We need a removable cover, 1,000 a year, for the controller on a small robot's back; it takes the falls of a 1.7 kg robot and must let warm air out. In mm from the middle of the deck's top edge, in the rear plate's rear face, the frame's side flanges are 51.25 out and take M2 screws 8 behind, 7 and 45 below, the deck's 38 wide tab stands 1.85 behind, and board, plugs and leads reach 23 behind, and the plugs 58.5 below, where their leads go on down. Through the top, level with the deck, come a 9 x 11 charging socket (31.5 right, 13.1 behind, ending 0.5 below the top), a 3.5 button (21.5 right, 11.6 behind, 3.9 proud) and a 4 x 3 switch cap sliding 2 sideways (26 left, 9.8 behind, 3.7 proud), while a micro USB plug enters from behind, 20.5 left and 28 below, and a radio receiver, 15 high and 7 deep, from the left, 11.5 behind and 21.5 below.

Falls and frequent opening call for a tough shell that comes off with four screws. I fold it from one piece of 1 mm 5052-H32, which needs no mould. Each side turns through two 45 degree bends, and a top flange lies level with the deck.

The back's inner face is 23.5 mm behind the plate, just clear of the leads, and its lower edge is 63 mm down, below the plugs. The sides leave 0.25 mm to the frame for coat and bends.

In the top, the socket's opening is 10 x 12 mm and the button's 4.5 mm. The switch's is 7 x 4 mm, its cap plus travel plus 0.5 mm at each end. Since button and cap stand proud, the cover goes on from behind a little high and is then lowered over them.

A 13 x 9 mm window takes the USB plug. The receiver's window is 18 mm high and runs on into the slanted facet, so that a fingernail can reach it. Nine slots of 18 x 2.5 mm vent the board.

The model, in build123d:

```python
"""Back cover. Its top shows the charging socket, the start button and the power switch, and each side has a window.

Drawn turned half round: the back looks toward -Y, the robot's left is -X, up is +Z, and the brief's datum lies at (0, -21.5, 91)."""

import functools
import math
from build123d import *

SHEET = 1.5  # brackets and frame; every inside bend radius equals the thickness
SKIN = 1.0  # the cover's sheet
BEND = 2 * SHEET  # outside radius of a bracket's bend
RELIEF = 1.2  # slit where a flange ends inside the blank
TAB_PLAY, COVER_PLAY = 0.35, 0.25  # on each side of the frame, under the deck's tabs and the covers' sides; the coats leave 0.11 and 0.13
M2_CLEAR = 2.4
NUT_HOLE = 4.2
SERVO_FACE = 20
HALF_WIDTH = 52.5
DECK_Z = 91
PLATE_Y = SERVO_FACE + SHEET
PLATE_EDGE = HALF_WIDTH - SKIN - COVER_PLAY - BEND
DECK_TAB = 19
COVER_SCREW_Y, COVER_SCREW_Z = 29.5, (46, 84)
COVER_Y, COVER_GAP = 46, 0.3
BACK_CREASE, BACK_FACET = 44.5, 45
BACK_Z = (28, 28, 34)
DC_SOCKET_WIDE = 9  # body width
DC_SOCKET_HIGH = 11  # height of the front block
HEXAGON_STANDOFF_MALE_L = 6  # length of the hexagon, the height that it gives
SLIDE_SWITCH_MID = 2.2  # height of the body's middle above the board
SLIDE_SWITCH_TRAVEL = 2  # travel from one position to the next
BOARD, BOARD_Z, STANDOFF = (92, 54, 1.6), 62.5, HEXAGON_STANDOFF_MALE_L
JACK_X, BUTTON_X, SWITCH_X = 31.5, 21.5, -26
BUTTON_D = 3.5
BUTTON_AXIS = 4
SWITCH_CAP = (4, 3, 4.5)
USB_AT, USB_WINDOW = (-20.5, 0.4), (13, 9)
RECEIVER_AT = (-41, 7)
RECEIVER_AXIS = 3.9
SIDE_WINDOW, SIDE_WINDOW_NOTCH = (18, 9, 3), 5  # high, wide, corner; through each flange of the rear plate and each side of the cover, and on into the facet, for a fingernail
VENT, VENT_PITCH, VENT_Z = (18, 2.5), 6, 46


def fold(face, at, heading, width, angle, thick=SHEET):
    """Adds a bend at the edge of a flat whose underside is the plane face, and gives the plane of the flange beyond it (y runs away from the bend)."""
    edge = face.location * Pos(*at) * Rot(0, 0, heading - 90)
    pivot = Pos(0, 0, 2 * thick if angle > 0 else -thick)
    with BuildSketch(Plane(edge * Pos(0, 0, thick / 2) * Rot(90, 0, 0))) as section:
        Rectangle(width, thick)
    line = Plane(edge * pivot)
    revolve(section.sketch, Axis(line.origin, line.x_dir * math.copysign(1, angle)), abs(angle))
    return Plane(edge * pivot * Rot(angle, 0, 0) * pivot.inverse())


def outline(points, radius=0, mode=Mode.ADD):
    """A polygon in the open sketch; a third number is that corner's own radius."""
    if sum(a[0] * b[1] - a[1] * b[0] for a, b in zip(points, [*points[1:], points[0]])) < 0:
        points = points[::-1]
    with BuildSketch(mode=Mode.PRIVATE) as shape:
        Polygon(*[p[:2] for p in points], align=None)
        for p in points:
            if r := (p[2] if len(p) > 2 else radius):
                fillet(shape.vertices().sort_by_distance((*p[:2], 0))[0], r)
    add(shape.sketch, mode=mode)


def both_sides(half):
    """A whole outline from its half at +x."""
    return [*half, *[(-p[0], *p[1:]) for p in reversed(half) if p[0]]]


def holes(d, points):
    with Locations(*points):
        Circle(d / 2, mode=Mode.SUBTRACT)


def flange(face, points, radius=0, nuts=(), clear=(), thick=SHEET):
    with BuildSketch(face) as shape:
        outline(points, radius)
        for d, spots in ((NUT_HOLE, nuts), (M2_CLEAR, clear)):
            if spots:
                holes(d, spots)
    extrude(shape.sketch, thick)


def tab(width, length, radius):
    return both_sides([(width / 2, 0, 0), (width / 2, length, radius)])


BOARD_FACE_Y = PLATE_Y + STANDOFF + BOARD[2]
RECEIVER_Y, RECEIVER_Z = BOARD_FACE_Y + RECEIVER_AXIS, BOARD_Z + RECEIVER_AT[1]


@functools.cache
def side_windows():
    """The window in each side of the back, drawn at the front. The gamepad's receiver goes in by the left one."""
    high, wide, corner = SIDE_WINDOW
    bend = Location((HALF_WIDTH, -COVER_Y + (HALF_WIDTH - BACK_CREASE) * math.tan(math.radians(BACK_FACET))), BACK_FACET)
    notch_end = [tuple((bend * Pos(-SIDE_WINDOW_NOTCH, across)).position)[:2] for across in (BEND, -BEND)]
    with BuildPart(mode=Mode.PRIVATE) as windows:
        with BuildSketch(Plane.XY.offset(RECEIVER_Z)):
            outline([(HALF_WIDTH + BEND, wide / 2 - RECEIVER_Y), (PLATE_EDGE, wide / 2 - RECEIVER_Y), *notch_end, (HALF_WIDTH + BEND, notch_end[1][1])])
            mirror(about=Plane.YZ)
        extrude(amount=high / 2, both=True)
        fillet(windows.edges().filter_by(Axis.X).group_by(Axis.Y)[-1], corner)
    return windows.part


def setback(angle):
    """From the sharp outer corner of a cover's crease to the start of its bend."""
    return 2 * SKIN * math.tan(math.radians(angle / 2))


COVER_FACE = Plane((0, -COVER_Y, 0), (-1, 0, 0), (0, 1, 0))  # outside of the cover's back, which is drawn at the front
COVER_ROOT = DECK_Z - 2 * SKIN  # where the top's bend begins and the sides' bends end
COVER_SIDE_TOP = DECK_Z - SKIN - 0.4
COVER_LID = COVER_Y - 2 * SKIN - PLATE_Y - COVER_GAP  # length of a cover's top flange


def cover_sides(crease, angle, lower):
    """A slanted facet and a side flange at each end of a cover's face. Gives the corner of the top flange that lies over them."""
    depth = (HALF_WIDTH - crease) * math.tan(math.radians(angle))
    facet_long = math.hypot(HALF_WIDTH - crease, depth) - setback(angle) - setback(90 - angle)
    root = COVER_Y - depth - setback(90 - angle)
    for side in (1, -1):
        def about(middle, points):
            """Heights and distances from the bend, as places on a flange whose bend has its middle at that height."""
            return [(side * (middle - z), y) for z, y in points]

        middle = (COVER_ROOT + lower[1]) / 2
        slant = fold(COVER_FACE, (side * (crease - setback(angle)), middle), 90 - 90 * side, COVER_ROOT - lower[1], angle, SKIN)
        flange(slant, about(middle, [(COVER_ROOT, 0), (COVER_SIDE_TOP, 1.5), (COVER_SIDE_TOP, facet_long), (lower[2], facet_long), (lower[1], 0)]), thick=SKIN)
        wing_middle, wing_long = (COVER_SIDE_TOP + lower[2]) / 2, root - PLATE_Y - COVER_GAP
        wing = fold(slant, about(middle, [(wing_middle, facet_long)])[0], 90, COVER_SIDE_TOP - lower[2], 90 - angle, SKIN)
        flange(wing, tab(COVER_SIDE_TOP - lower[2], wing_long, 0.8), clear=about(wing_middle, [(z, root - COVER_SCREW_Y) for z in COVER_SCREW_Z]), thick=SKIN)
    return HALF_WIDTH, depth - 2 * SKIN


edge = BACK_CREASE - setback(BACK_FACET)
lid_end = edge - RELIEF
over_board = lambda x, height: (-x, COVER_Y - 2 * SKIN - BOARD_FACE_Y - height)
with BuildPart() as cover:
    with BuildSketch(COVER_FACE):
        outline(both_sides([(edge, BACK_Z[1]), (edge, COVER_ROOT)]))
        with Locations((-USB_AT[0], BOARD_Z + USB_AT[1])):
            RectangleRounded(*USB_WINDOW, 1.5, mode=Mode.SUBTRACT)
        with Locations((0, VENT_Z)):
            with GridLocations(VENT[0] + VENT_PITCH, VENT_PITCH, 3, 3):
                SlotOverall(*VENT, mode=Mode.SUBTRACT)
    extrude(amount=SKIN)
    corner = cover_sides(BACK_CREASE, BACK_FACET, BACK_Z)
    with BuildSketch(fold(COVER_FACE, (0, COVER_ROOT), 90, 2 * lid_end, 90, SKIN)):
        outline(both_sides([(lid_end, 0), (lid_end, 0.5), (BACK_CREASE + 2.5, 0.5, 1), (*corner, 1), (HALF_WIDTH, COVER_LID, 0.8), (DECK_TAB + 0.5, COVER_LID, 0.5), (DECK_TAB + 0.5, COVER_LID - TAB_PLAY - SHEET, 0.5)]))
        with Locations(over_board(JACK_X, DC_SOCKET_HIGH / 2)):
            RectangleRounded(DC_SOCKET_WIDE + 1, DC_SOCKET_HIGH + 1, 0.5, mode=Mode.SUBTRACT)
        holes(BUTTON_D + 1, [over_board(BUTTON_X, BUTTON_AXIS)])
        with Locations(over_board(SWITCH_X, SLIDE_SWITCH_MID)):
            RectangleRounded(SWITCH_CAP[0] + SLIDE_SWITCH_TRAVEL + 1, SWITCH_CAP[1] + 1, 0.5, mode=Mode.SUBTRACT)
    extrude(amount=SKIN)
    add(side_windows(), mode=Mode.SUBTRACT)

result = cover.part
```
